The piston of a 32 mm air cylinder is split in two so that a ring magnet can sit inside it. This is the half on the rod's side. Stations run rearward from its front face.

- Rod: 11.94 mm, ending in a shoulder at 4, from which an M8 stud runs on. A nut behind the rear half clamps everything.
- Rear half: its front face lies at 10.5, with a 22 mm socket whose floor is at 12. It must be centred by this half.
- Magnet: brittle, 22.2 mm inside, 31 mm outside, 3.8 mm thick. It must not be clamped.
- Seal: double-acting, for a groove of 25 mm root diameter, 2.4 mm wide.
- Thrust at 1.0 MPa is 804 N.
- The metal must never touch the tube.
- 2000 a year.

All its features are round and share one axis, so it is turned from 6061 bar.

A 12 mm socket, 4 mm deep, centres the piston on the rod. The thrust reaches the rod's shoulder over a ring of about 44 mm², which gives 18 MPa before the nut's clamping force.

The rim is 6.5 mm long and 31.6 mm across, 0.2 mm clear of the tube all round. The seal groove sits in its middle, 3 mm wide, so the 2.4 mm seal can move a little.

Behind the rim a 21.96 mm hub runs back to station 12. It carries the magnet, enters the rear half's socket by 1.5 mm to centre it, and rests on the socket's floor. The nut's force therefore goes through the hub, and the magnet lies loose in a 4 mm gap. The 8.5 mm hole clears the stud, which leaves the centring to the socket.

The model, in CadQuery:

```python
"""Front piston 32."""

import cadquery as cq

EDGE = 0.3  # broken edge
LEAD = 0.5  # lead-in of seats and spigots
PILOT_PLAY = 0.04  # off a spigot that centres
OVERTRAVEL = 1  # the middle of the stroke's tolerance, +2/0
PLUG_L = 8.5
CUSHION_PROUD = 1
PISTON_PLAY = 0.4
MAGNET_W = 4
MAGNET_WALL = 5
PISTON_SEAL_DEPTH = 3.5
PISTON_GROOVE_W = 3
ROD_SOCKET, HUB_PILOT, STUD_PLAY = 4, 1.5, 0.5  # the rod centres the front half, and that the rear half

bore, rod = 32, 12
cylinder_l = 69
cover_l = 16
stud = 8

piston_l = cylinder_l - 2 * (cover_l + PLUG_L + CUSHION_PROUD) - OVERTRAVEL
half_l = (piston_l - MAGNET_W) / 2
piston_d, hub_d = bore - PISTON_PLAY, bore - 2 * MAGNET_WALL
seal_root = bore - 2 * PISTON_SEAL_DEPTH


def section(points):
    """Half of a round piece, from (diameter, z) corners, to be revolved about Z."""
    return cq.Workplane("XZ").polyline([(d / 2, z) for d, z in points]).close()


def groove(outer, inner, z, width):
    return section([(outer, z), (inner, z), (inner, z + width), (outer, z + width)])


def piston_rim():
    """Of either half, from its outer face"""
    return [(piston_d - 2 * LEAD, 0), (piston_d, LEAD), (piston_d, half_l - EDGE), (piston_d - 2 * EDGE, half_l)]


def piston_hub():
    """Carries the magnet, and centres the rear half"""
    hub, end = hub_d - PILOT_PLAY, half_l + MAGNET_W + HUB_PILOT
    return [(hub, half_l), (hub, end - LEAD), (hub - 2 * LEAD, end)]


def socket(diameter, bottom):
    return [(stud + STUD_PLAY, bottom), (diameter, bottom), (diameter, EDGE), (diameter + 2 * EDGE, 0)]


def make_front_piston():
    hub = piston_hub()
    half = section(
        [*socket(rod, ROD_SOCKET), *piston_rim(), *hub, (stud + STUD_PLAY, hub[-1][1])]
    ).revolve(360, (0, 0, 0), (0, 1, 0))
    seal_groove = groove(
        bore, seal_root, (half_l - PISTON_GROOVE_W) / 2, PISTON_GROOVE_W
    ).revolve(360, (0, 0, 0), (0, 1, 0))
    return half.cut(seal_groove)


result = make_front_piston()
```
